This cover sits on top of a small racing quadcopter, protects its boards and holds a tilting camera pod. Heights are from the ground, y runs back from the craft's centre.

It stands on four post tops, 2.8 mm across, at z 19.8, on the x and y axes 18.03 mm from the centre. Each post is bored for a 1.4 x 4 mm thread-forming screw, whose head is 2.6 mm across and 0.8 mm high. Rubber grommets, 5 mm across, surround the posts and stand 0.4 mm proud; press them flush. The frame's deck rises to z 18.4. The upper board is 21.4 mm wide, y -6.5 to 8.3, with pins up to z 23.1 and a socket up to z 25.5 near the middle. Motor wires come in on the diagonals.

The pod is 16 mm wide over its pivots, on an axis at y -3, z 37.3. The camera inside it has M2 side threads on that axis, starting 7 mm each side of centre. The angle must stay where it's set. The pod tilts 35 degrees up from level. Below each pivot it has a 65 degree notch, from 2.1 mm radius outward, reaching 15 degrees forward of straight down when level.

Upside-down crashes put 112 N on the pivots; a finger puts 10 N on the pod's tail, 16 mm from the axis. We build 50,000 a year.

The cover must be light and survive landing upside down, so it is moulded in PP with walls of about 1 mm. Four lobes reach out to the posts. The flanks between them are drawn in and arched at the foot, where the motor wires pass.

At each post a 0.8 mm floor bears on the post top, so the screw clamps plastic to plastic and the grommet always gets its 0.4 mm squeeze. The screw heads lie in flared recesses.

Two side arches rise to z 41.2 with a 16 mm channel between them. Their ears are 0.9 mm thick, thin enough to flex inward and grip the pod when the pivot screws tighten. The price is bearing stress: 112 / (2 × 2 × 0.9) = 31 MPa, about PP's yield, so this needs a crash test.

A 30 degree lug under each pivot leaves 35 degrees of the pod's notch. The finger load puts about 23 N on each lug, under 6 MPa in shear. Slides form the side windows and pivot holes.

CAD program (CadQuery, mm):

```python
"""Canopy."""

import math
import cadquery as cq

STACK_PATTERN = 25.5  # the standard whoop board mount, turned 45 degrees
POST_R = STACK_PATTERN / math.sqrt(2)
DRAFT = 1
POST_TOP = 19.8
CANOPY_WALL = 1
CANOPY_ROWS = [
    (18.3, 23.5, 4.4, 23.3, 4.2, 16.3),
    (19.3, 23.0, 4.4, 22.8, 4.2, 16.1),
    (20.3, 21.8, 4.7, 21.4, 4.3, 15.8),
    (21.4, 19.2, 5.4, 18.6, 4.7, 15.4),
    (22.7, 15.9, 6.7, 15.5, 5.4, 14.9),
    (24.5, 13.6, 7.5, 12.8, 6.3, 14.5),
    (27.5, 12.2, 7.7, 10.9, 7.3, 14.0),
    (31.5, 11.3, 7.3, 9.8, 7.8, 13.3),
    (35.5, 10.7, 6.0, 8.3, 7.8, 12.1),
    (38.5, 10.2, 4.2, 6.1, 7.6, 10.4),
    (40.5, 9.6, 2.3, 3.5, 7.2, 8.4),
    (41.2, 8.6, 1.0, 1.7, 6.4, 6.6),
]
CANOPY_LEAN = 0.11  # its top leans forward, mm a mm
CHANNEL_HALF, CHANNEL_Z, CHANNEL_FULL_Z = 8, 24.9, 35.5
EAR_T = 0.9
WINDOW = [(6.6, 23.7), (6.9, 27), (5.7, 32), (2.9, 36.9), (-1.8, 39.4), (-5.9, 37.7), (-7.5, 32.5), (-7.7, 27.5), (-6.8, 23.7)]  # y, z
EAR_EDGE = [(14, 26), (2, 29.7), (-3.5, 32.1), (-14, 34.5)]  # y, z
HEAD_SEAT_Z, HEAD_BORE, HEAD_FLARE, SCREW_HOLE = 20.6, 2.9, 14, 1.6  # the screws' recesses open out by HEAD_FLARE degrees
LEAD_ARCH_R, LEAD_ARCH_Z = 14, 19.2
STOP_FROM, STOP_TO, STOP_ANGLE, STOP_H = 2.4, 4.7, 15, 0.8  # the lugs that end the camera's tilt: radii, half angle, height
PIVOT_Y = -3
PIVOT_Z = 37.3
PIVOT_HOLE = 2.1
CAMERA_W = 14
DAMPER_D = 5


def polar(radius, angle, z=0):
    return cq.Vector(radius * math.cos(math.radians(angle)), radius * math.sin(math.radians(angle)), z)


def drafted(height, angle=DRAFT):
    return height * math.tan(math.radians(angle))


def closed_curve(points, steps):
    """A smooth closed curve through points."""
    knots = [0]
    for step in steps:
        knots.append(knots[-1] + step)
    return cq.Wire.assembleEdges([cq.Edge.makeSpline(points, periodic=True, parameters=knots)])


def both_sides(body):
    return body.mirror("YZ", union=True)


def post_cones(z, bottom_r, top_r, height=4):
    cone = cq.Solid.makeCone(bottom_r, top_r, height)
    return (
        cq.Workplane("XY", origin=(0, 0, z))
        .polarArray(POST_R, 0, 360, 4)
        .eachpoint(lambda loc: cone.moved(loc), True)
    )


def canopy_section(z, side, side_half, end, end_half, waist):
    """A level section of the canopy: four lobes with hollow flanks between them."""
    setback = lambda reach: 0.12 + 0.011 * max(reach - 8, 0) ** 2  # how far a lobe's corners lie behind its tip
    a, b = cq.Vector(side - setback(side), side_half, 0), cq.Vector(end_half, end - setback(end), 0)
    bow = polar(waist - (a.x + a.y + b.x + b.y) / math.sqrt(8), 45)
    flank = [a + (b - a) * t + bow * (4 * t * (1 - t)) for t in (0, 0.2, 0.5, 0.8, 1)]
    quarter = [
        cq.Vector(side, 0, 0),
        cq.Vector(side - setback(side) / 4, side_half * 0.55, 0),
        *flank,
        cq.Vector(end_half * 0.55, end - setback(end) / 4, 0),
    ]
    half = quarter + [cq.Vector(0, end, 0)] + [cq.Vector(-p.x, p.y, 0) for p in quarter[:0:-1]]
    lean = -CANOPY_LEAN * max(z - CHANNEL_Z, 0)
    return closed_curve(
        [cq.Vector(way * p.x, way * p.y + lean, z) for way in (1, -1) for p in half],
        [1, 1, 1.2, 1.6, 1.6, 1.2, 1, 1] * 4,
    )


def camera_channel():
    """The U that the pod swings in."""
    top = CANOPY_ROWS[-1][0] + 10
    mouth = CHANNEL_HALF + drafted(top - CHANNEL_FULL_Z, DRAFT / 2)
    return (
        cq.Workplane("XZ")
        .moveTo(-CHANNEL_HALF, CHANNEL_FULL_Z)
        .bezier([(-CHANNEL_HALF + 0.1, CHANNEL_Z + 4), (-4.5, CHANNEL_Z), (0, CHANNEL_Z)], includeCurrent=True)
        .bezier([(4.5, CHANNEL_Z), (CHANNEL_HALF - 0.1, CHANNEL_Z + 4), (CHANNEL_HALF, CHANNEL_FULL_Z)], includeCurrent=True)
        .lineTo(mouth, top)
        .lineTo(-mouth, top)
        .close()
        .extrude(POST_R, both=True)
    )


def side_window(reach=10):
    """The left window, as deep as its ear."""
    return (
        cq.Workplane("YZ", origin=(CHANNEL_HALF + EAR_T, 0, 0))
        .moveTo(*WINDOW[0])
        .spline(WINDOW[1:], includeCurrent=True)
        .close()
        .extrude(reach)
    )


def pivot_pin(reach=CHANNEL_HALF + 2):
    """The left pivot screw's way."""
    return (
        cq.Workplane("YZ", origin=(CAMERA_W / 2 - 0.5, PIVOT_Y, PIVOT_Z))
        .circle(PIVOT_HOLE / 2)
        .extrude(reach - CAMERA_W / 2 + 0.5)
    )


def stop_lug():
    """Under the left pivot; its flanks are radial, so the pod's notch meets them flat."""
    corners = ((STOP_FROM, -1), (STOP_TO, -1), (STOP_TO, 1), (STOP_FROM, 1))
    return (
        cq.Workplane("YZ", origin=(CHANNEL_HALF - STOP_H, PIVOT_Y, PIVOT_Z))
        .polyline([polar(r, side * STOP_ANGLE - 90).toTuple()[:2] for r, side in corners])
        .close()
        .extrude(STOP_H + EAR_T / 2)
    )


def canopy_outside():
    return (
        cq.Workplane(obj=cq.Solid.makeLoft([canopy_section(*row) for row in CANOPY_ROWS]))
        .cut(camera_channel())
        .cut(both_sides(side_window()))
        .cut(post_cones(HEAD_SEAT_Z, HEAD_BORE / 2, HEAD_BORE / 2 + drafted(4, HEAD_FLARE)))
    )


def lead_arches():
    """The gaps under the canopy's flanks."""
    return [
        cq.Solid.makeCylinder(LEAD_ARCH_R, 6, polar(12.5, a, LEAD_ARCH_Z - LEAD_ARCH_R), polar(1, a))
        for a in range(45, 360, 90)
    ]


def canopy_room():
    rows, top = [], CANOPY_ROWS[-1][0] + 1.3
    for before, (z, side, side_half, end, end_half, waist), after in zip(CANOPY_ROWS[:1] + CANOPY_ROWS, CANOPY_ROWS[:-2], CANOPY_ROWS[1:]):
        inward = cq.Vector(after[0] - before[0], before[1] - after[1], 0).normalized() * CANOPY_WALL
        rows.append((z - inward.y, side - inward.x, side_half - 0.8 * CANOPY_WALL, end - inward.x, end_half - 0.8 * CANOPY_WALL, waist - CANOPY_WALL))
    cheek = (  # above the ear's lower edge the arch is solid
        cq.Workplane("YZ", origin=(CHANNEL_HALF + 0.1, 0, 0))
        .moveTo(*EAR_EDGE[0])
        .spline(EAR_EDGE[1:], includeCurrent=True)
        .lineTo(EAR_EDGE[-1][0], top)
        .lineTo(EAR_EDGE[0][0], top)
        .close()
        .extrude(8)
        .union(
            cq.Workplane("XY", origin=(CHANNEL_HALF - 1, -14, CHANNEL_FULL_Z - 0.5))
            .box(8, 28, 8, centered=False)
        )
    )
    return (
        cq.Workplane(obj=cq.Solid.makeLoft([canopy_section(*row) for row in rows]))
        .cut(both_sides(cheek))
        .cut(post_cones(POST_TOP, DAMPER_D / 2 - 0.2, DAMPER_D / 2))
    )


def canopy_screw_holes():
    return (
        cq.Workplane("XY", origin=(0, 0, POST_TOP))
        .polarArray(POST_R, 0, 360, 4)
        .circle(SCREW_HOLE / 2)
        .extrude(HEAD_SEAT_Z - POST_TOP)
    )


def make_canopy():
    canopy = canopy_outside().cut(canopy_room())
    for arch in lead_arches():
        canopy = canopy.cut(cq.Workplane(obj=arch))
    return (
        canopy.cut(canopy_screw_holes())
        .cut(both_sides(pivot_pin()))
        .union(both_sides(stop_lug()))
    )


result = make_canopy()
```
